A 7 mm motor drives a servo's gear train through this first pinion. Heights are in mm from the motor's front face.

- Shaft: 1.0 diameter, standing out 1.0, with a 0.1 chamfer at its end. The pinion must turn with it and not creep along it.
- Motor: 2.9 N mm at stall, 45,000 rpm unloaded, frequent reversals.
- Driven wheel: 23 teeth, module 0.3, 25°, shift -1.14, tip 6.76, thinned 0.04; z 0.15 to 0.60, centres 4.3, ratio 23:7.
- The motor is fitted with the pinion already on it, through a 3.3 hole.
- Nothing that turns may touch the motor's face.
- The shaft can be supported from behind during assembly.
- 5,000 a year, greased, at -10 to 60 °C.

The ratio gives seven teeth. A shift of +0.55 keeps them from being undercut, and the 2.9 tip passes the 3.3 hole with 0.2 a side. The length of 0.85 runs from the wheel's underside to the shaft's end, leaving 0.15 over the motor.

There is no room for a screw or a flat, so it is pressed on. The bore is 0.97, +0.016/0, or 0.014 to 0.03 under the shaft. Even the least of that strains the bore past yield, so grip varies little with the fit. The countersink and the shaft's chamfer leave 0.85 - 0.065 - 0.1 = 0.685 of full contact. Only about 27 MPa of contact pressure is needed there: 0.1 x 27 x π x 1² x 0.685 / 2 = 2.9 N mm.

A fully hard pinion could crack when stretched like this. The stainless 420 is therefore tempered to 35 HRC after turning, reaming and hobbing. A small countersink starts it on the shaft.

The part in CadQuery (millimetres):

```python
"""Motor pinion. Origin: the middle of the end that goes on first."""

import math
import cadquery as cq

MOTOR_SHAFT_D = 1
MOTOR_SHAFT_OUT = 1
MODULE, PRESSURE_ANGLE, DEDENDUM, HOB_ROUND = 0.3, 25, 1.25, 0.25  # the last two in modules
SMALL_PINION = dict(count=7, shift=0.55, tip_d=2.9, thinned=0.01)  # the two gears of a mesh are thinned by its backlash
CAN_GAP = 0.15
MOTOR_PINION_L = MOTOR_SHAFT_OUT - CAN_GAP  # pressed on until it is flush with the shaft's end; it is tempered tough for that
MOTOR_PINION_PRESS = 0.03
EDGE_BREAK = 0.05


def polar(radius, angle):
    return radius * math.cos(angle), radius * math.sin(angle)


def toothed(count, shift, tip_d, thinned):
    """The outline of a hobbed gear, with a tooth on +x: involute flanks, and the fillets that the hob's rounded tips leave."""
    slope, rolling, nose = math.radians(PRESSURE_ANGLE), MODULE * count / 2, HOB_ROUND * MODULE
    base, tip, pitch = rolling * math.cos(slope), tip_d / 2, 2 * math.pi / count
    sunk = MODULE * (DEDENDUM - shift) - nose
    aside = (math.pi * MODULE / 2 + thinned) / 2 - (DEDENDUM * MODULE - nose) * math.tan(slope) - nose / math.cos(slope)

    def involute(radius):
        lean = math.acos(base / radius)
        thickness = MODULE * (math.pi / 2 + 2 * shift * math.tan(slope)) - thinned
        return radius, thickness / (2 * rolling) + math.tan(slope) - slope - math.tan(lean) + lean

    def trochoid(normal):
        depth = sunk + nose * math.sin(normal)
        along = depth / math.tan(normal)
        return math.hypot(rolling - depth, along), pitch / 2 - (aside - sunk / math.tan(normal)) / rolling - math.atan2(along, rolling - depth)

    root = [trochoid(math.pi / 2 + (slope - math.pi / 2) * k / 5) for k in range(6)]
    start = root[-1][0]
    flank = [involute(start + (tip - start) * (k / 5) ** 1.5) for k in range(6)]
    fillet = root[:-1] + flank[:1]
    outline = cq.Workplane("XY")
    for k in range(count):
        middle = k * pitch
        outline = (
            outline
            .spline([polar(radius, middle - angle) for radius, angle in fillet])
            .spline([polar(radius, middle - angle) for radius, angle in flank])
            .threePointArc(polar(tip, middle), polar(tip, middle + flank[-1][1]))
            .spline([polar(radius, middle + angle) for radius, angle in reversed(flank)])
            .spline([polar(radius, middle + angle) for radius, angle in reversed(fillet)])
            .threePointArc(polar(root[0][0], middle + pitch / 2), polar(root[0][0], middle + pitch - root[0][1]))
        )
    return outline.close()


pinion = (
    toothed(**SMALL_PINION)
    .extrude(MOTOR_PINION_L)
    .faces("<Z")
    .workplane(origin=(0, 0, 0))
    .cskHole(MOTOR_SHAFT_D - MOTOR_PINION_PRESS, MOTOR_SHAFT_D + 2 * EDGE_BREAK, 90)
)

result = pinion
```
